Two of these hold the lid of a benchtop centrifuge at its rear edge, so we need 2,000 a year. Take the hinge axis as datum.

The deck's top face lies 15 mm below it: 2 mm sheet on a 4 mm steel ledge, 56 mm wide, open to tools from below. A lid arm, 25 mm wide and 10 mm thick, is centred on the axis and turns on a 6 x 50 mm dowel pin; the arm's bore is 6.1 mm. Its rear end is a flat, 7 mm from the axis, that comes parallel to the deck at 72° of opening. A gas spring normally stops the lid at 68°.

That 300 N spring sits 40 mm outboard of one hinge, and the hinges are 360 mm apart: 300 x 400/360 = 333 N, mainly upward.

The lid leaves room 56 mm wide, 17 mm forward of the axis and 6 mm above it. Staff wipe with 70% ethanol.

The pin has play in the arm, so the fork must grip it and stand firmly on the deck. I start from 20 mm square bright mild steel bar, sawn 50 mm long, so its long sides need no facing.

One milled slot, 25.6 mm wide, gives the arm 0.3 mm on each side and leaves cheeks of 12.2 mm. Both cheeks are reamed in line to 5.98 mm for a press fit. The pin then loads them with 333/(2 x 12.2 x 6) = 2.3 MPa.

The slot's floor lies 7 mm below the axis. If the gas spring is missing, the arm's flat end lands on it at 72° and stops the lid.

Two M5 threads, 38 mm apart, take screws from below, which clamp the deck sheet between fork and ledge. They sit 8.5 mm in front of the axis, which leaves 3 mm of steel between thread and pin bore. Zinc plating protects the fork.

CAD program (CadQuery, mm):

```python
"""Hinge fork. About the hinge's axis, which runs along y."""

import cadquery as cq

DECK = 273
HINGE_Z = 288
FORK_W = 50
FORK_BAR = 20
LEAF_W = 25
LEAF_T = 10
FORK_BORE = 5.98
FORK_SLOT = (LEAF_W + 0.6, 12)
FORK_SCREWS = [(-8.5, -19), (-8.5, 19)]

slot = (
    cq.Workplane("XY", origin=(0, 0, LEAF_T / 2))
    .rect(2 * FORK_BAR, FORK_SLOT[0])
    .extrude(-FORK_SLOT[1])
)
bore = cq.Workplane("XZ").circle(FORK_BORE / 2).extrude(FORK_W, both=True)
screws = (
    cq.Workplane("XY")
    .pushPoints(FORK_SCREWS)
    .circle(5 / 2)
    .extrude(2 * FORK_BAR, both=True)
)

fork = (
    cq.Workplane("XY", origin=(6 - FORK_BAR / 2, 0, DECK - HINGE_Z))
    .box(FORK_BAR, FORK_W, FORK_BAR, centered=(True, True, False))
    .cut(slot)
    .cut(bore)
    .cut(screws)
)

result = fork
```
